Body of a desktop voice companion that looks like a television on two legs. x = 0 is the middle, y = 0 the body's front, z = 0 the desk.
- Room: 55 wide, 45 deep, 70 mm high. No joint across top or sides.
- Front frame: 45 x 48 mm, corner radius 6, centred at z = 35.4, let in 2.5 mm. Its four hooks have outer faces at x = ±21.7, z = 35.4 ± 11; their barbs, 0.7 mm high, catch at y = 12.65.
- Back cover: let in flush at y = 41. It lands at y = 38.3 on x = ±17.8, z = 15.7 and 55.1, with 1.7 x 5 mm screws through 1.2 mm seats.
- Three keys slide vertically at x = 0 and ±9.6, y = 8.5: 6.4 and 4.8 mm wide, 5.6 deep.
- A Wi-Fi antenna sticks under the top.
- Loads: 50 N on front or back, perhaps at one corner.
- 30,000 a year, indoors.

A tube open at front and back has no joint across top or sides. ABS lets the radio through, and at 30,000 a year it is injection moulded. The cavity draws to the front and the core to the rear, so the sides narrow forward at 0.5°. One slide forms arch and soles, another the key openings.

Walls are 1.8 mm, and the room runs down into the leg roots to keep them even. The front frame lies in a rebate with 0.1 mm a side, against a flange 1.6 mm thick. Behind it, pairs of ribs end at y = 12.5, 0.15 mm short of the barbs.

The screw bosses are 10 mm long and stand 2.5 mm or more off the walls, each on one 1 mm rib, which keeps thick spots out of the outer skin. With 50 N on one boss, the rib sees 50 x 4.9 / (9.7² / 6) = 16 MPa. Key openings have 0.2 mm a side.

CAD program (CadQuery, mm):

```python
"""Shell."""

import math
import cadquery as cq

DRAFT, SHOW_DRAFT = 0.5, 1
SHUT_DRAFT = 3  # where the mould's halves shut on each other
LEAD_IN = 0.3
RIB = 1.1
INNER_R = 0.4
BODY_W, BODY_H, BODY_D = 49.5, 62, 41
TOP_R, EDGE_R = 7.5, 0.6
ARCH_W, ARCH_H, ARCH_R, LEG_END_R = 43, 9.4, 4.5, 4.8
WALL = 1.8
GUTTER_R = 0.8  # the room runs down into each leg's root, for an even wall
REBATE_D, REBATE_PLAY = 2.5, 0.1  # seat of the bezel
FLANGE_T, LEDGE, OPENING_R = 1.6, 0.7, 4.8
CATCH_Y = 12.5
CATCH_PITCH = 3.2
COLUMN_X, COLUMN_PITCH, COLUMN_D, COLUMN_L, COLUMN_BORE, COLUMN_RIB = 17.8, 39.4, 3.6, 10, 1.8, 1  # short bosses for the cover's screws, each held off the wall by a rib
BEZEL_W = 45
BEZEL_H = 48
BEZEL_R = 6
BEZEL_Z = 35.4
HOOK_UP = 11
BUTTON_PITCH = 9.6
BUTTON_Y = 8.5
OUTER_BUTTON_W, MIDDLE_BUTTON_W, BUTTON_D = 4.8, 6.4, 5.6  # turned crosswise, neither cap enters its opening
BUTTON_R = 0.6
BUTTON_PLAY = 0.2
SCREW_L = 5
PILOT_D = 1.35
PILOT_L = 4.4
HEAD_SEAT_T = 1.2
HEAD_BORE_L = 1.5
SLOPE = math.tan(math.radians(DRAFT))
ROOM_W, ROOM_TOP, ROOM_FLOOR = BODY_W - 2 * WALL, BODY_H - WALL, ARCH_H + WALL
FLANGE_Y = REBATE_D + FLANGE_T
OPENING_W, OPENING_H = BEZEL_W - 2 * LEDGE, BEZEL_H - 2 * LEDGE
COLUMN_END = BODY_D - HEAD_BORE_L - HEAD_SEAT_T
COLUMN_Y = COLUMN_END - COLUMN_L
COLUMNS = [(x, BEZEL_Z + z) for z in (COLUMN_PITCH / 2, -COLUMN_PITCH / 2) for x in (-COLUMN_X, COLUMN_X)]
COLUMN_RIBS = [
    cq.Location((x, z, 0), (0, 0, 1), math.copysign(45, -x) if z > BEZEL_Z else 180)
    * cq.Location((0, (TOP_R - WALL) / 2, 0))
    for x, z in COLUMNS
]
BUTTONS = [(-BUTTON_PITCH, OUTER_BUTTON_W), (0, MIDDLE_BUTTON_W), (BUTTON_PITCH, OUTER_BUTTON_W)]


def facing_front(y):
    return cq.Workplane("XZ", origin=(0, y, 0))


def facing_rear(y, z=0):
    return cq.Workplane(cq.Plane(origin=(0, y, z), xDir=(-1, 0, 0), normal=(0, 1, 0)))


def facing_down(z):
    return cq.Workplane(cq.Plane(origin=(0, 0, z), xDir=(-1, 0, 0), normal=(0, 0, -1)))


def level(part, y):
    """The largest flat face across the Y axis at that place."""
    return part.faces("|Y").filter(lambda face: abs(face.Center().y - y) < 0.01).sort(lambda face: face.Area())[-1]


def inner_rim(part, y):
    """The edges round the opening in that face."""
    return part.newObject(level(part, y).val().innerWires()[0].Edges())


def rounded_rect(width, height, radius):
    return cq.Sketch().rect(width, height).vertices().fillet(radius).reset()


def bezel_outline(more=0.0):
    return rounded_rect(BEZEL_W + 2 * more, BEZEL_H + 2 * more, BEZEL_R + more)


def room_outline(less=0.0):
    """The shell's inside at the rear face: one wall within the sides, the top and the arch."""
    arch = rounded_rect(ARCH_W + 2 * (WALL + less), 2 * (ROOM_FLOOR + less), ARCH_R + WALL + less)
    return (
        rounded_rect(ROOM_W - 2 * less, 2 * (ROOM_TOP - less), TOP_R - WALL - less)
        .face(arch, mode="s")
        .push([(0, -BODY_H / 2)])
        .rect(BODY_W, BODY_H, mode="s")
        .reset()
        .vertices("<Y")
        .fillet(GUTTER_R - less)
        .reset()
    )


def shell_opening():
    """Through the flange behind the bezel, and on to the screw bosses, toward which it lets their ribs rise."""
    less = FLANGE_T * SLOPE
    flange = (
        facing_rear(REBATE_D, BEZEL_Z)
        .placeSketch(rounded_rect(OPENING_W, OPENING_H, OPENING_R))
        .extrude(FLANGE_T, taper=DRAFT)
    )
    behind = (
        facing_rear(FLANGE_Y, BEZEL_Z)
        .placeSketch(rounded_rect(OPENING_W - 2 * less, OPENING_H - 2 * less, OPENING_R - less))
        .extrude(COLUMN_Y - FLANGE_Y, taper=SHUT_DRAFT)
    )
    return flange.union(behind)


shell = (
    facing_front(BODY_D)
    .placeSketch(rounded_rect(BODY_W, 2 * BODY_H, TOP_R))
    .extrude(BODY_D, taper=DRAFT)
    .intersect(cq.Workplane("XY").rect(2 * BODY_W, 4 * BODY_D).extrude(2 * BODY_H))
    .edges("|X and <Z")
    .fillet(LEG_END_R)
)
shell = (
    shell.faces()
    .filter(lambda face: abs(face.normalAt().x) > 0.1 or face.normalAt().z > 0.1)
    .edges()
    .filter(lambda edge: edge.BoundingBox().ylen < BODY_D - LEG_END_R)
    .fillet(EDGE_R)
)

# arch between the legs; a slide forms it with the soles, which stay level
arch = (
    cq.Sketch()
    .push([(0, ARCH_H / 2)])
    .trapezoid(ARCH_W + 2 * ARCH_H * SLOPE, ARCH_H, 90 - SHOW_DRAFT)
    .reset()
    .vertices(">Y")
    .fillet(ARCH_R)
    .reset()
)
shell = shell.cut(facing_rear(0).placeSketch(arch).extrude(BODY_D))

# room, open to the rear
room_d = BODY_D - FLANGE_Y
room = (
    facing_front(BODY_D)
    .placeSketch(room_outline(), room_outline(room_d * SLOPE).moved(cq.Location((0, 0, room_d))))
    .loft(ruled=True)
)
shell = shell.cut(room)
shell = level(shell, FLANGE_Y).edges().fillet(INNER_R)
shell = inner_rim(shell, BODY_D).chamfer(LEAD_IN)

# ribs of the screw bosses, into the upper corners and the floor; in front of the bosses, the opening cuts them down
shell = shell.union(
    facing_front(COLUMN_END - LEAD_IN)
    .pushPoints(COLUMN_RIBS)
    .rect(COLUMN_RIB, TOP_R - WALL)
    .extrude(COLUMN_END - LEAD_IN - FLANGE_Y, taper=-DRAFT)
)

# rebate for the bezel, and the opening behind it
shell = shell.cut(
    facing_rear(0, BEZEL_Z)
    .placeSketch(bezel_outline(REBATE_PLAY + REBATE_D * SLOPE))
    .extrude(REBATE_D, taper=DRAFT)
)
shell = inner_rim(shell, 0).chamfer(LEAD_IN)
shell = shell.cut(shell_opening())

# catch ribs, a pair for each hook
catches = [
    (side * (OPENING_W + WALL) / 2, hook + rib)
    for side in (-1, 1)
    for hook in (-HOOK_UP, HOOK_UP)
    for rib in (-CATCH_PITCH / 2, CATCH_PITCH / 2)
]
shell = shell.union(
    facing_rear(FLANGE_Y, BEZEL_Z).pushPoints(catches).rect(WALL, RIB).extrude(CATCH_Y - FLANGE_Y, taper=DRAFT)
)

# the bosses are cored from the front and take the screws from the rear
shell = shell.union(
    facing_rear(COLUMN_Y).pushPoints(COLUMNS).circle(COLUMN_D / 2 + COLUMN_L * SLOPE).extrude(COLUMN_L, taper=DRAFT)
)
shell = shell.cut(
    facing_rear(COLUMN_Y).pushPoints(COLUMNS).circle(COLUMN_BORE / 2).extrude(COLUMN_L - PILOT_L, taper=SHOW_DRAFT)
)
shell = (
    shell.copyWorkplane(facing_rear(COLUMN_END))
    .pushPoints(COLUMNS)
    .cskHole(PILOT_D, PILOT_D + 2 * LEAD_IN, 90, depth=SCREW_L)
)

# button openings
for x, width in BUTTONS:
    shell = shell.cut(
        facing_down(BODY_H)
        .center(x, BUTTON_Y)
        .placeSketch(rounded_rect(width + 2 * BUTTON_PLAY, BUTTON_D + 2 * BUTTON_PLAY, BUTTON_R + BUTTON_PLAY))
        .extrude(2 * WALL, taper=DRAFT)
    )

result = shell
```
